- Lower half of a small box on the back of a glove's wrist. It holds an air distributor and anchors the supply hose.
- Datum: underside, mid-length; X toward the fingers, Y toward the little finger, Z up.
- Distributor: a 5.6 mm round body along Y at X -7, Z 7. Its barbs end at X 6.5, Y -22 and Y 28.
- At Z 7, soft 6 mm tubes leave forward at Y ±4 and ±12, and one toward -Y at X -7. They must be gripped beyond their barbs.
- The hose leaves toward +Y at X -7 in a rubber boot: 8 mm neck, 2 mm groove, outer collar starting at Y 28.
- The cover meets it at Z 7. Two 2.2 × 9.5 mm screws at X 5, Y ±19.5 have their heads seated at Z 12.5. The cover's 4.8 mm sockets bottom at Z 10.9.
- Below: webbing, 38 mm wide and centred on Y -5, over a cloth cuff, which starts at X -4.
- Loads: 30 N toward -X at the hose exit; 50 N down.
- 20,000 a year.

Everything passes through the wall at Z 7, so I split the box there and make each passage a half-round notch. Tubes are laid in, not threaded. Notches of 5.6 mm squeeze the 6 mm tubes, and a 7.6 mm one squeezes the boot's neck.

It is moulded in ABS with 1.8 mm walls, which fit the boot's groove, and 2 degrees of draft. The outline is 56 × 32 mm, so the forward barbs end 5.7 mm short of the wall and free tube is gripped. A thin rib cradles the distributor.

Bosses of 4.4 mm rise into the cover's sockets and locate it. The screws have about 6 mm of full thread.

The base is sewn down, through four pairs of 2 mm holes, all ahead of the cuff's edge. The hose pulls 33 mm to one side of their centre: 990 N·mm over four tacks at 11 mm is 22.5 N each, plus 7.5 N direct, so up to 30 N on the worst.

The part in build123d (millimetres):

```python
"""Box base."""

import math
from build123d import *

TIGHT = 0.4  # of rubber on or in what it grips: twice the tolerance of a rubber moulding
TUBE_D = 6
OUTLETS = (-12, -4, 4, 12)
GALLERY_D = 5.6
GALLERY_X = -7
BOX_FRONT, BOX_REAR, BOX_HALF, BOX_CORNER, BOX_BOW = 14, -18, 28, 5, 2
BOX_WALL = 1.8
BOX_SPLIT = 7
BOX_DRAFT = 2
BOX_EDGE = 2.6
RIB_T, BOX_PLAY, BOX_ROUND, NOTCH_D = 1.0, 0.2, 0.6, TUBE_D - TIGHT
SCREWS = ((5, -19.5), (5, 19.5))
BOSS_Z = 10.9
PILOT_FLOOR = 1.5
BOSS_D = 4.4
PILOT_D = 1.7
BOOT_NECK_D = 8
TONGUE_Y = -5
BOX_TACKS = [(x, TONGUE_Y + y) for x in (0.5, 9.5) for y in (-10, 10)]  # all four lie over the cuff
BOX_TACK_L = 5
TACK_HOLE = 2
ALONG_X = Rot(0, 90, 0)  # lays a round piece's Z along X


def turned(profile):
    """A round piece from its corners: radius, height, and the corner's rounding if it has one."""
    with BuildPart() as part:
        with BuildSketch(Plane.XZ) as half:
            Polygon(*(corner[:2] for corner in profile), align=None)
            for r, z, size in (corner for corner in profile if len(corner) == 3):
                fillet(half.vertices().sort_by_distance((r, z, 0))[0], size)
        revolve(axis=Axis.Z)
    return part.part


def box_plan(inset=0):
    with BuildSketch() as plan:
        with BuildLine():
            front, rear, half = BOX_FRONT - inset, BOX_REAR + inset, BOX_HALF - inset
            Polyline((rear + BOX_BOW, -half), (front, -half), (front, half), (rear + BOX_BOW, half))
            ThreePointArc((rear + BOX_BOW, half), (rear, 0), (rear + BOX_BOW, -half))
        make_face()
        fillet(plan.vertices(), BOX_CORNER - inset)
    return plan.sketch


def box_half(depth, inset):
    """The outside or the room of the base (depth below 0) or the cover, from the plane on which they meet."""
    with BuildPart() as half:
        with BuildSketch(Plane.XY.offset(BOX_SPLIT)):
            add(box_plan(inset))
        with BuildSketch(Plane.XY.offset(BOX_SPLIT + depth - math.copysign(inset, depth))):
            add(box_plan(inset + (abs(depth) - inset) * math.tan(math.radians(BOX_DRAFT))))
        loft(ruled=True)
        fillet(half.faces().sort_by(Axis.Z)[-1 if depth > 0 else 0].edges(), BOX_EDGE - inset)
    return half.part


def notch(diameter):
    """A way through the box's wall, which ends at z = 0, with both its edges broken."""
    r, edge = diameter / 2, BOX_ROUND / 2
    return turned([(0, -2 * BOX_WALL), (r + edge, -2 * BOX_WALL), (r + edge, -BOX_WALL), (r, edge - BOX_WALL), (r, -edge), (r + edge, 0), (r + edge, BOX_WALL), (0, BOX_WALL)])


def tube_ways():
    """Five notches grip the feed tubes beyond their barbs' ends; the sixth clamps boot and hose onto the hose's barb, against a pull."""
    with BuildPart() as ways:
        with Locations(*(Pos(BOX_FRONT, y, BOX_SPLIT) * ALONG_X for y in OUTLETS), side_wall(-1)):
            add(notch(NOTCH_D))
        with Locations(side_wall(1)):
            add(notch(BOOT_NECK_D - TIGHT))
    return ways.part


def side_wall(side):
    """Where the hose (1) or the thumb's tube (-1) leaves the box, with Z pointing out."""
    return Pos(GALLERY_X, side * BOX_HALF, BOX_SPLIT) * Rot(-90 * side, 0, 0)


def cradle(z0, z1):
    """A rib, from the floor at z0 to the gallery at z1, with its bed in it."""
    with BuildPart() as rib:
        with BuildSketch(Plane.XY.offset(z0)):
            with Locations((GALLERY_X, 0)):
                Rectangle(GALLERY_D + 3, RIB_T + 0.2)
        extrude(amount=abs(z1 - z0), dir=(0, 0, z1 - z0), taper=1)
        with Locations((GALLERY_X, 0, BOX_SPLIT)):
            Cylinder(GALLERY_D / 2 + BOX_PLAY, 2 * BOX_HALF, rotation=(90, 0, 0), mode=Mode.SUBTRACT)
    return rib.part


def roots(shell, z):
    """The edges of the ribs, bosses and holes in the floor at z."""
    floor = max((f for f in shell.faces().filter_by(Plane.XY) if abs(f.center().Z - z) < 0.01), key=lambda f: f.area)
    return [edge for wire in floor.inner_wires() for edge in wire.edges()]


with BuildPart() as base:
    add(box_half(-BOX_SPLIT, 0))
    add([box_half(-BOX_SPLIT, BOX_WALL), tube_ways()], mode=Mode.SUBTRACT)
    add(cradle(BOX_WALL - 0.2, BOX_SPLIT - 0.3))
    with Locations(*SCREWS):
        add(turned([(0, 0.5), (BOSS_D / 2 + 0.1, 0.5), (BOSS_D / 2, BOSS_Z, BOX_ROUND), (0, BOSS_Z)]))
        add(turned([(0, PILOT_FLOOR), (PILOT_D / 2 - 0.08, PILOT_FLOOR, BOX_ROUND), (PILOT_D / 2, BOSS_Z - 0.3), (PILOT_D / 2 + 0.3, BOSS_Z), (0, BOSS_Z)]), mode=Mode.SUBTRACT)
    with Locations(*BOX_TACKS), GridLocations(0, BOX_TACK_L, 1, 2):
        Cone(TACK_HOLE / 2, TACK_HOLE / 2 + 0.05, BOX_WALL, align=(Align.CENTER, Align.CENTER, Align.MIN), mode=Mode.SUBTRACT)
    fillet(roots(base.part, BOX_WALL), BOX_ROUND)

result = base.part
```
